On a spraying drone, spring latches keep the tank and the battery from lifting. Design the piece that carries one latch; the same piece must do for both uses, turned round.

Measure from the middle of the beam's top face, x across the beam.

- The beam is 25 wide, with two M5 threads at x = 0, 18 apart.
- The latch screws in by an M12 × 1.5 thread 7.5 long. Its 8 mm pin reaches 17 from the latch's seat, with its axis 22.5 up.
- The tank's lip ends at x = 20 on one side of the beam. The battery's shoulder ends at x = 34 on the other. Both pass vertically, and the pin must cover each by about 6.
- Upward load at the tank's lip: 530 N a latch.
- Wet with farm chemicals; 1,600 a year.

An angle does this: a foot on the beam and an upright that holds the latch. The profile is constant, so I extrude it in 6061-T6, saw off 30 mm lengths, then drill and tap them in a jig.

The upright stands from x = 23 to 31. That clears the tank's lip by 3 mm and, with the piece turned round, the battery's shoulder by 3 mm. Its 8 mm thickness takes the whole 7.5 mm latch thread. For the tank the latch seats on the outer face, and its pin ends at x = 14, 6 mm over the lip. For the battery it seats on the inner face and reaches x = 40, again 6 mm over.

The foot is 6 mm thick. The tank's 530 N acts 17 mm from the screw line, so 9 N m bends the 19 mm of metal left beside the two holes: 79 MPa. A 3 mm radius fills the inside corner. It is tumbled and anodised.

The model, in build123d:

```python
"""Keeper."""

from build123d import *

CLEAR = {3: 3.4, 4: 4.5, 5: 5.5, 6: 6.6}
PLUNGER_D = 12
KEEPER_FOOT, KEEPER_FACE, KEEPER_T, KEEPER_H, KEEPER_W, KEEPER_SCREWS = (-10, 6), 23, 8, 34, 30, (-9, 9)
LATCH_Z = 22.5
LOW = (Align.CENTER, Align.CENTER, Align.MIN)
X = Vector(1, 0, 0)
Z = Vector(0, 0, 1)


def pad(at, way, d, length, d_end=None, mode=Mode.ADD):
    """A round boss from a point along a way; tapered if d_end is given."""
    with Locations(Plane(origin=Vector(at), z_dir=Vector(way))):
        if d_end:
            Cone(d / 2, d_end / 2, length, align=LOW, mode=mode)
        else:
            Cylinder(d / 2, length, align=LOW, mode=mode)


def bore(at, way, d, depth, d_end=None):
    pad(at, way, d, depth, d_end, Mode.SUBTRACT)


def outline(points):
    """A sketch through corners (x, y) or (x, y, radius)."""
    with BuildSketch() as sketch:
        with BuildLine():
            Polyline([p[:2] for p in points], close=True)
        make_face()
        for p in points:
            if len(p) > 2:
                fillet(sketch.vertices().sort_by_distance((*p[:2], 0))[0], p[2])
    return sketch.sketch


def prism(sketch, plane, start, end, mode=Mode.ADD):
    extrude(plane.offset(start) * sketch, amount=end - start, dir=plane.z_dir, mode=mode)


def keeper_section():
    (toe, thick), back = KEEPER_FOOT, KEEPER_FACE + KEEPER_T
    return outline([(toe, 0, 0.5), (back, 0, 2), (back, KEEPER_H, 1), (KEEPER_FACE, KEEPER_H, 1), (KEEPER_FACE, thick, 3), (toe, thick, 1)])


with BuildPart() as keeper:
    prism(keeper_section(), Plane.XZ, -KEEPER_W / 2, KEEPER_W / 2)
    bore((KEEPER_FACE, 0, LATCH_Z), X, PLUNGER_D, KEEPER_T)
    for y in KEEPER_SCREWS:
        bore((0, y, 0), Z, CLEAR[5], KEEPER_FOOT[1])

result = keeper.part
```
